A hollow-shaft encoder rides on top of a steering spindle and reads the wheel's angle. Something must keep its body from turning, and that is your part. We need 24 a year.

Take the steering axis as centre and the housing's top face as height 0. The encoder's upper face is at 45, with two M4 threads 36 apart, square to the direction of travel. The 12 mm shaft ends at 48 in its middle.

Below the encoder turns a gear of 350 mm diameter, with its top at 24 and screw heads up to 34. The housing's face is free, and can be drilled, from 180 to 260 mm ahead of the axis. A cover closes the space at height 52.

The only load is the encoder's bearing drag, but any sideways play shows up as a steering error.

The arm has to start outside the gear and reach over it to the centre. One strip of 3 mm S235, 52 mm wide, does that with two bends: a foot on the housing, an upright 190 mm ahead of the axis, and a flat top that lies on the encoder. Cut and folded, it needs no welding.

The upright clears the gear's 175 mm radius by 15 mm. The top's underside is at 45, 11 mm above the gear's screw heads. Its upper face at 48 leaves 4 mm under the cover, enough for low button heads.

Sideways stiffness matters most, and there the strip stands on edge, 52 mm deep. Two 6.6 mm holes in line, at 212 and 232 mm, fix the foot, so it can't pivot about a single screw. A 16 mm hole clears the shaft by 2 mm all round, and two 4.5 mm holes take the encoder's screws.

CAD program (CadQuery, mm):

```python
"""Encoder arm."""

import cadquery as cq

COVER = 3
COVER_BEND = 3
CLEARANCE = {3: 3.4, 4: 4.5, 5: 5.5, 6: 6.6, 8: 9, 10: 11, 12: 13.5, 16: 17.5}
TOP = 480
ENCODER_Z, ENCODER_H, ENCODER_PITCH, ARM_FOOT = 507, 18, 36, (212, 232)

ARM_BOLTS = [(0, -y) for y in ARM_FOOT]

rise, knee, outer = ENCODER_Z + ENCODER_H - TOP, -190, COVER_BEND + COVER

part = (
    cq.Workplane("YZ")
    .moveTo(20, rise)
    .lineTo(20, rise + COVER)
    .lineTo(knee - COVER + outer, rise + COVER)
    .tangentArcPoint((knee - COVER, rise + COVER - outer), relative=False)
    .lineTo(knee - COVER, COVER + COVER_BEND)
    .tangentArcPoint((knee - COVER - COVER_BEND, COVER), relative=False)
    .lineTo(-ARM_FOOT[1] - 12, COVER)
    .lineTo(-ARM_FOOT[1] - 12, 0)
    .lineTo(knee - outer, 0)
    .tangentArcPoint((knee, outer), relative=False)
    .lineTo(knee, rise - COVER_BEND)
    .tangentArcPoint((knee + COVER_BEND, rise), relative=False)
    .close()
    .extrude(26, both=True)
)

part = (
    part.copyWorkplane(cq.Workplane("XY", origin=(0, 0, rise + COVER)))
    .pushPoints([(0, 0)])
    .hole(16, COVER)
    .pushPoints([(-ENCODER_PITCH / 2, 0), (ENCODER_PITCH / 2, 0)])
    .hole(CLEARANCE[4], COVER)
)

part = (
    part.copyWorkplane(cq.Workplane("XY", origin=(0, 0, COVER)))
    .pushPoints(ARM_BOLTS)
    .hole(CLEARANCE[6], COVER)
)

result = part
```
